- Insulates one end of a servo motor's core from its twelve coils and keeps their end turns in place; each core has one at both ends.
- Datum: the core's end face and the shaft axis.
- Core: bore 22.8 mm; teeth 3.0 mm wide at 15° and every 30° on. The slots between them start 12.1 mm out, end 16.4 mm out beside the teeth, in bottoms rounded to a 9 mm radius, and have 1.6 mm mouths, which the winding needle must pass.
- Core holes for location: four of 1.0 mm, at radius 17.5 and 15°, 105°, 195° and 285°.
- Slot liners of 0.125 mm film stand 1.5 mm out of the core.
- At the rear end, 24 wire pins of 0.6 mm stand 17.25 mm out along each tooth and 1.3 mm to either side. A circuit board rests 3.5 mm above the core.
- 200 V class; about 122 °C.
- The wound core, with both caps and the board, is then moulded into resin.
- 200,000 needed a year.

The cap has to insulate at 122 °C and hold fine detail, so it is moulded in flame-retardant PBT with 30 % glass.

Its 1.6 mm plate repeats the core's slots, and the liners run on through it. Above the plate, an inner and an outer flange close over the liners' ends at the slots' mouths and bottoms. Beside the teeth these ends stay open, and the wire bends down past the film's edge; the iron lies 1.5 mm below it. The inner flange, 2.8 mm high, also keeps the end turns out of the bore. Between the flanges, rounded saddles 1.8 mm high lift the wire 0.3 mm above the liners' ends.

Four six-sided pegs, 1.1 mm over their corners, crush into the 1.0 mm holes. Pin holes with six flats, 0.59 mm across, grip the pins, and what the plastic yields goes into the corners. Four stands reach 3.5 mm and carry the board.

The pegs fit the core either way up, so one mould serves both ends; at the front the pin holes stay empty.

The model, in CadQuery:

```python
"""End cap. The liners run on through its slots, and its flanges close over their ends at the slots' mouths and bottoms. It serves both ends of the core."""

import math
import cadquery as cq

LEAD_IN = 0.3
TEETH, TOOTH_PHASE = 12, 15
BORE_D = 22.8
TOOTH_W, SHOE_X, YOKE_X, SLOT_MOUTH, SLOT_R = 3, 12.1, 16.4, 1.6, 0.3
SLOT_BOTTOM_R = 9  # a round bottom keeps the back iron deep where a slot faces a flat of the core
LINER_T = 0.125
CAP_D, CAP_T, SADDLE_H, INNER_FLANGE_H, OUTER_FLANGE_H = 36.2, 1.6, 1.8, 2.8, 2.7
COIL_END_H, STAND_X, STAND_SIZE = 3.5, 17.55, (0.9, 2)  # four stands carry the connection ring at the coil ends' height
PEG_X, PEG_D, PEG_L, PEG_CRUSH, PEGS = 17.5, 1, 1.6, 0.05, 4  # their holes leave a tooth's width of iron at its root
TERMINAL_X, TERMINAL_Y, TERMINAL_D, TERMINAL_DEPTH, TERMINAL_FIT = 17.25, 1.3, 0.6, 1.5, 0.01  # two on each tooth; solder and resin lock them later


def polar(radius, angle):
    return radius * math.cos(math.radians(angle)), radius * math.sin(math.radians(angle))


def slope(angle):
    return math.tan(math.radians(angle))


SLOT_ANGLE = 360 / TEETH
COIL_X = (SHOE_X + LINER_T, YOKE_X - LINER_T)
SLOT_RADII = (SLOT_R, SLOT_R, SLOT_BOTTOM_R, SLOT_R, SLOT_R)  # of the slot wall's corners, in their order
SHOE_GAP = SLOT_MOUTH / 2 / math.cos(math.radians(SLOT_ANGLE / 2))  # to the middle of the slot
SHOE_LIP = SHOE_X * slope(SLOT_ANGLE / 2) - SHOE_GAP - TOOTH_W / 2
TOOTH_ANGLES = [TOOTH_PHASE + k * SLOT_ANGLE for k in range(TEETH)]
TERMINALS = [polar(math.hypot(TERMINAL_X, TERMINAL_Y), a + side * math.degrees(math.atan2(TERMINAL_Y, TERMINAL_X))) for a in TOOTH_ANGLES for side in (-1, 1)]


def slot_wall(lip):
    """The corners of a slot that lies about the X axis, from the back of one tooth's shoe round to the next."""
    half = [(SHOE_X, TOOTH_W / 2 + lip), (SHOE_X, TOOTH_W / 2), (YOKE_X, TOOTH_W / 2)]
    half = [polar(math.hypot(x, y), math.degrees(math.atan2(y, x)) - SLOT_ANGLE / 2) for x, y in half]
    return [*half, (YOKE_X / math.cos(math.radians(SLOT_ANGLE / 2)), 0), *[(x, -y) for x, y in reversed(half)]]


def slot_corners():
    """The same with the slot's mouth, which runs on into the bore."""
    return [(BORE_D / 2 - 1, -SLOT_MOUTH / 2), *slot_wall(SHOE_LIP), (BORE_D / 2 - 1, SLOT_MOUTH / 2)]


def slot_outline():
    corners = slot_corners()
    s = cq.Sketch().polygon([*corners, corners[0]])
    for (x, y), radius in zip(corners[2:-2], SLOT_RADII):
        s = s.reset().vertices(cq.selectors.NearestToPointSelector((x, y, 0))).fillet(radius)
    return s.reset()


def ring_of(part, radius, count, phase):
    """Copies of a part, turned about the shaft."""
    return cq.Workplane("XY").polarArray(radius, phase, 360, count).eachpoint(lambda loc: part.val().moved(loc))


def tooth_sector(x0, x1, gap):
    """The corners of one tooth's share of a ring, between two distances from the axis."""
    edge = [(x, x * slope(SLOT_ANGLE / 2) - gap) for x in (x0, x1)]
    return [*[(x, -y) for x, y in edge], *reversed(edge)]


slot = cq.Workplane("XY").placeSketch(slot_outline()).extrude(CAP_T)

# all that lies inside the lined bottoms of the slots
winding = (
    cq.Workplane("XY", origin=(0, 0, CAP_T))
    .polygon(TEETH, 2 * COIL_X[1] / math.cos(math.radians(SLOT_ANGLE / 2)))
    .extrude(OUTER_FLANGE_H - CAP_T)
    .edges("|Z")
    .fillet(SLOT_BOTTOM_R - LINER_T)
)

# the end cap's outer flange
rim = (
    cq.Workplane("XY", origin=(0, 0, CAP_T))
    .circle(CAP_D / 2)
    .extrude(OUTER_FLANGE_H - CAP_T)
    .cut(winding)
)

stands = (
    cq.Workplane("XY", origin=(0, 0, OUTER_FLANGE_H))
    .polarArray(STAND_X, 0, 360, PEGS)
    .rect(*STAND_SIZE)
    .extrude(COIL_END_H - OUTER_FLANGE_H)
)

# saddle under the coil's end turns, and the flange that keeps them out of the bore
crown = SADDLE_H - CAP_T
saddle = (
    cq.Workplane("YZ", origin=(COIL_X[0], 0, CAP_T - crown))
    .rect(TOOTH_W, 4 * crown)
    .extrude(COIL_X[1] - COIL_X[0])
    .edges("|X")
    .fillet(crown)
)
inner_flange = (
    cq.Workplane("XY", origin=(0, 0, CAP_T))
    .polyline(tooth_sector(BORE_D / 2 - 1, COIL_X[0], SHOE_GAP))
    .close()
    .extrude(INNER_FLANGE_H - CAP_T)
)
tooth = saddle.union(inner_flange)

# its six edges crush in the core's hole
peg = (
    cq.Workplane("XY")
    .polygon(6, PEG_D + 2 * PEG_CRUSH)
    .extrude(-PEG_L)
    .faces("<Z")
    .edges()
    .chamfer(LEAD_IN)
    .rotate((0, 0, 0), (0, 0, 1), 30)
)

# six flats grip a round pin, and what they yield goes into the corners, so the plastic round it isn't stretched
pin_seats = (
    cq.Workplane("XY", origin=(0, 0, OUTER_FLANGE_H))
    .pushPoints(TERMINALS)
    .polygon(6, (TERMINAL_D - TERMINAL_FIT) / math.cos(math.radians(30)))
    .extrude(-TERMINAL_DEPTH)
)

result = (
    cq.Workplane("XY")
    .circle(CAP_D / 2)
    .extrude(CAP_T)
    .cut(ring_of(slot, 0, TEETH, TOOTH_PHASE + SLOT_ANGLE / 2))
    .union(rim)
    .union(stands)
    .union(ring_of(tooth, 0, TEETH, TOOTH_PHASE))
    .cut(cq.Workplane("XY").circle(BORE_D / 2).extrude(COIL_END_H))
    .union(ring_of(peg, PEG_X, PEGS, TOOTH_PHASE))
    .cut(pin_seats)
)
```
